Two of these close round a steel ring core, 121 mm inside, 129.5 outside and 18 wide, and meet at its mid-plane. They insulate it from the winding of a current transformer: 499 turns of 1.4 mm enamelled wire, pulled tight by a shuttle winder. The enamel must not be cut, and the wire's pull must not reach the steel, because stress spoils its magnetic quality. The core's width scatters a little, yet it must not rattle.

The winding and the case leave room between diameters of 118 and 132.5 mm, and 21 mm along the axis for the closed pair. The winding may run at 120 °C. We need 40,000 a year.

Hot wire under tension, thin walls and 40,000 pieces point to injection moulding in glass-filled, flame-retardant PBT, which stays stiff at 120 °C.

The cap is a drafted trough with 0.9 mm walls and 0.2 to 0.3 mm of play round the core. A closed pair measures 118.6 x 131.9 x 20.4 mm, inside the room given. Its outer edges have a 1 mm radius, so the wire bends round them without a sharp corner against the enamel.

Floor to floor, the pair leaves 18.6 mm for an 18 mm core. Six pips on each floor, 0.5 mm high and tapered, more than fill the difference: their tips stand 17.6 mm apart. Each pip is crushed by 0.1 mm on a 17.8 mm core and by 0.2 mm on an 18 mm one, and the two rims still meet. The wire's pull therefore goes from rim to rim through the plastic, and the steel feels only the pinch of the pips.

The height of the pips is set by a narrow core. Pips of 0.3 mm would stand 18.0 mm apart at their tips, and a core of 17.8 mm would rattle with 0.2 mm of play.

The model, in build123d:

```python
"""Core cap."""

from build123d import *

DRAFT = 0.5
CRUSH_R = 0.4
CORE_ID = 121
CORE_OD = 129.5
CORE_W = 18
CAP_T, CAP_R, CAP_PLAY, CAP_PIPS, CAP_PIP_H = 0.9, 1, 0.3, 6, 0.5
COIL_R = (CORE_ID + CORE_OD) / 4
CAP_W = (CORE_OD - CORE_ID) / 2 + 2 * (CAP_PLAY + CAP_T)
CAP_H = CORE_W / 2 + CAP_PLAY + CAP_T


def drafted(section, start, end, angle=DRAFT, plane=Plane.XZ):
    """A section extruded from one depth to another, narrowing by the draft on its way."""
    root, prisms = plane.offset(start), []
    for island in section.faces():
        with BuildPart() as prism:
            with BuildSketch(root):
                add(island)
            extrude(amount=end - start)
            draft(prism.faces() - prism.faces().filter_by(plane), root, angle if end > start else -angle)
        prisms += prism.solids()
    return Part(prisms)


def ring(width):
    with BuildSketch() as band:
        Circle(COIL_R + width / 2)
        Circle(COIL_R - width / 2, mode=Mode.SUBTRACT)
    return band.sketch


def cap_trough():
    return drafted(ring(CAP_W - 2 * CAP_T), 0, CAP_H - CAP_T, plane=Plane.XY)


with BuildPart() as cap:
    add(drafted(ring(CAP_W), 0, CAP_H, plane=Plane.XY))
    fillet(cap.faces().sort_by(Axis.Z)[-1].edges(), CAP_R)
    add(cap_trough(), mode=Mode.SUBTRACT)
    # Crush pips are higher than the play, to grip a narrow core too. They give way, so that the rims bear the winding's pull
    with BuildSketch(Plane.XY.offset(CAP_H - CAP_T)), PolarLocations(COIL_R, CAP_PIPS):
        Circle(CRUSH_R)
    extrude(amount=-CAP_PIP_H, taper=30)

result = cap.part
```
